Design the cover for one side of a rail-hung robot: its side wall and its half of the roof. Fitters must be able to lift it off after undoing screws from above.

Coordinates start at the middle of the deck's top face: x sideways, y along the rail, z up.

- Deck pins, 4 mm thick and 5 mm high, at x 174, y ±110.
- Pillars with M4 threads at x 130, y ±60; their tops are at z 346.5.
- The rail channel's wall is at x 75, its top at z 344.5.
- End walls at y ±220. Their ledges start at z 226 and rise inward at 47.6°.
- Corner covers run from (130, 220) to (191, 169), with 15 mm flanges that go behind this part.
- Roof joints have 3 mm foam, to be squeezed to 2.
- A tinted pane needs an opening of 166 × 168 mm, R8, centred at z 104.

Equipment reaches x 165, and on one side the travel motor reaches x 180, at z 142 to 196; stay within x 225. Roofs drip on it. 200 a year.

One folded sheet has fewer joints to leak than separate wall and roof panels. I use 1.5 mm 5052-H32, laser-cut with five bends. The creases where slopes, bevel and side meet cannot be folded shut, so they are TIG-welded and dressed before powder coating.

The side stands at x 191, flush with the corner covers, and leaves 9.5 mm to the travel motor and 24.5 mm to the other equipment. A 20 mm bevel leads to a flat top, 226 mm long, from which both slopes fall parallel to the ledges. Their lower edges run 2 mm past the walls, measured along the slope, so water drips outside.

Below, a 24 mm flange rests on the deck, and its 4.4 mm holes drop over the pins. It is 308 mm long, to pass between the corner covers' flanges. Two M4 screws through 5 mm holes in the top pull the shell onto the pillars, which sets the foam's squeeze. The flange reaches in to x 167, under the motor, so fitters lift the shell 6 mm, clear of the pins, and then draw it outward.

CAD program (FreeCAD, mm):

```python
"""Side shell. Side face, top bevel, shoulder top and both end slopes in one blank; it drops onto two pins of the deck, and its screws squeeze the roof's gaskets.

The deck's top face is at z = 183 here (CREASE_Z), so heights are 183 more than in the brief.
"""

import math
import FreeCAD as App
import Part
from FreeCAD import Vector

SKIN = 1.5
HALF_W, HALF_L = 191, 220
END_HALF, SIDE_HALF = 130, 169  # flat parts of the end and side faces
CREASE_Z = 183
END_TOP_Z = 414
TOP_Z = 531
TOP_HALF, TOP_BEVEL, CHANNEL_HALF = 113, 20, 75
SEAM = 0.8  # where bevel and slope meet, each edge stands back by this and 0.2 more
SLOPE = (TOP_Z - END_TOP_Z) / (HALF_L - TOP_HALF)
EAVE = 2  # the slopes run so far past the walls, measured along the slope, and drip outside them
WINDOW_L = 166
WINDOW_H = 168
WINDOW_Z = 287
PANE_R = 8
CORNER_LAP = (28, 15)
SHELL_FOOT, SHELL_PIN = 24, (174, 110)  # the shell's bottom flange, and the deck's pins in it
PILLAR_AT = (130, 60)


def around(items):
    return list(zip(items, [*items[1:], items[0]]))


def drilled(d, depth, place):
    """A plain hole along -z."""
    return Part.makeCylinder(d / 2, depth, Vector(*place) - Vector(0, 0, depth))


def polygon(corners):
    return Part.Face(Part.makePolygon([*corners, corners[0]]))


def folded(t, outward, *facets, inside=1):
    """Sheet of thickness t, bent at an inside radius of so many thicknesses, behind a set of flat facets.

    The first facet is the base and looks outward; each further one begins with the edge at which it is bent from an
    earlier one. A fourth number at a corner holds the edge that starts there back by so much, for a seam.
    """
    loops = [[Vector(*c[:3]) for c in facet] for facet in facets]
    back = [[c[3] if len(c) > 3 else 0 for c in facet] for facet in facets]
    winding = [sum((a.cross(b) for a, b in around(loop)), Vector()).normalize() for loop in loops]
    inward = [[n.cross(b - a).normalize() for a, b in around(loop)] for n, loop in zip(winding, loops)]
    normal, bends = [winding[0] * math.copysign(1, winding[0].dot(Vector(*outward)))], []
    for k, loop in enumerate(loops[1:], 1):
        middle = (loop[0] + loop[1]) * 0.5
        p, i = next((p, i) for p in range(k) for i, (a, b) in enumerate(around(loops[p])) if (middle - a).Length + (middle - b).Length < (b - a).Length + 1e-6)
        straight, bent = inward[p][i] * -1, inward[k][0]
        angle = math.degrees(straight.getAngle(bent))
        about, convex = straight.cross(bent).normalize(), bent.dot(normal[p]) < 0
        normal.append(App.Rotation(about, angle).multVec(normal[p]))
        back[p][i] = back[k][0] = (inside + convex) * t * math.tan(math.radians(angle / 2))
        bends.append((p, i, k, angle, about, -(inside + 1) * t if convex else inside * t))
    flats = []
    for loop, ways, steps in zip(loops, inward, back):
        lean = [ways[j - 1].dot(ways[j]) for j in range(len(loop))]
        flats.append([loop[j] + (ways[j - 1] * (steps[j - 1] - c * steps[j]) + ways[j] * (steps[j] - c * steps[j - 1])) * (1 / (1 - c * c)) for j, c in enumerate(lean)])
    pieces = [polygon(corners).extrude(n * -t) for corners, n in zip(flats, normal)]
    for p, i, k, angle, about, centre in bends:
        a, b = around(flats[p])[i]
        way, count = (b - a).normalize(), len(flats[p])
        relief = [t / 2 * any(q[:2] == (p, j % count) for q in bends) for j in (i - 1, i + 1)]  # where two bends meet
        low, high = sorted((c - a).dot(way) for c in flats[k][:2])
        a, b = a + way * max(low, relief[0]), a + way * min(high, (b - a).Length - relief[1])
        section = polygon([a, b, b - normal[p] * t, a - normal[p] * t])
        pieces.append(section.revolve(a + normal[p] * centre, about, angle))
    return pieces[0].multiFuse(pieces[1:]).removeSplitter()


def slope_z(y):
    return END_TOP_Z + SLOPE * (HALF_L - abs(y))


# Where the slopes meet the bevel and the side, the creases are TIG-welded tight and dressed before coating; the beads are left out
side_top, knee = TOP_Z - TOP_BEVEL, slope_z(SIDE_HALF)
x, brow_x, brow_y, lap = HALF_W, HALF_W - TOP_BEVEL, TOP_HALF + TOP_BEVEL / SLOPE, SKIN + 0.2
side = [(x, -SIDE_HALF, CREASE_Z), (x, SIDE_HALF, CREASE_Z), (x, SIDE_HALF, knee, lap), (x, brow_y, side_top), (x, -brow_y, side_top, lap), (x, -SIDE_HALF, knee)]
bevel = [(x, -brow_y, side_top), (x, brow_y, side_top, SEAM + 0.2), (brow_x, TOP_HALF, TOP_Z), (brow_x, -TOP_HALF, TOP_Z, SEAM + 0.2)]
top = [(brow_x, -TOP_HALF, TOP_Z), (brow_x, TOP_HALF, TOP_Z), (CHANNEL_HALF, TOP_HALF, TOP_Z), (CHANNEL_HALF, -TOP_HALF, TOP_Z)]
slopes = [[(CHANNEL_HALF, s * TOP_HALF, TOP_Z), (brow_x, s * TOP_HALF, TOP_Z, SEAM + 0.2), (x, s * brow_y, side_top), (x, s * SIDE_HALF, knee, -EAVE),
           (END_HALF, s * HALF_L, END_TOP_Z, -EAVE), (CHANNEL_HALF, s * HALF_L, END_TOP_Z)] for s in (-1, 1)]
half = SIDE_HALF - CORNER_LAP[1]  # the foot passes between the corner covers' flanges
foot = [(x, -half, CREASE_Z), (x, half, CREASE_Z), (x - SHELL_FOOT, half, CREASE_Z), (x - SHELL_FOOT, -half, CREASE_Z)]
shell = folded(SKIN, (1, 0, 0), side, bevel, top, *slopes, foot)

# beyond the foot's bend reliefs, the side runs on down to the crease
width = CORNER_LAP[1] - SKIN
shell = shell.multiFuse([Part.makeBox(SKIN, width, 3 * SKIN, Vector(x - SKIN, y, CREASE_Z)) for y in (-SIDE_HALF, SIDE_HALF - width)])

window = Part.makeBox(SKIN, WINDOW_L, WINDOW_H, Vector(x - SKIN, -WINDOW_L / 2, WINDOW_Z - WINDOW_H / 2))
window = window.makeFillet(PANE_R, [e for e in window.Edges if abs(e.CenterOfMass.x - (x - SKIN / 2)) < 1e-6 and e.Length < 2 * SKIN])
holes = [drilled(5, SKIN, (PILLAR_AT[0], s * PILLAR_AT[1], TOP_Z)) for s in (-1, 1)]
holes += [drilled(4.4, SKIN, (SHELL_PIN[0], s * SHELL_PIN[1], CREASE_Z + SKIN)) for s in (-1, 1)]
shell = shell.cut([window, *holes])

result = shell.removeSplitter()
Part.show(result)
```
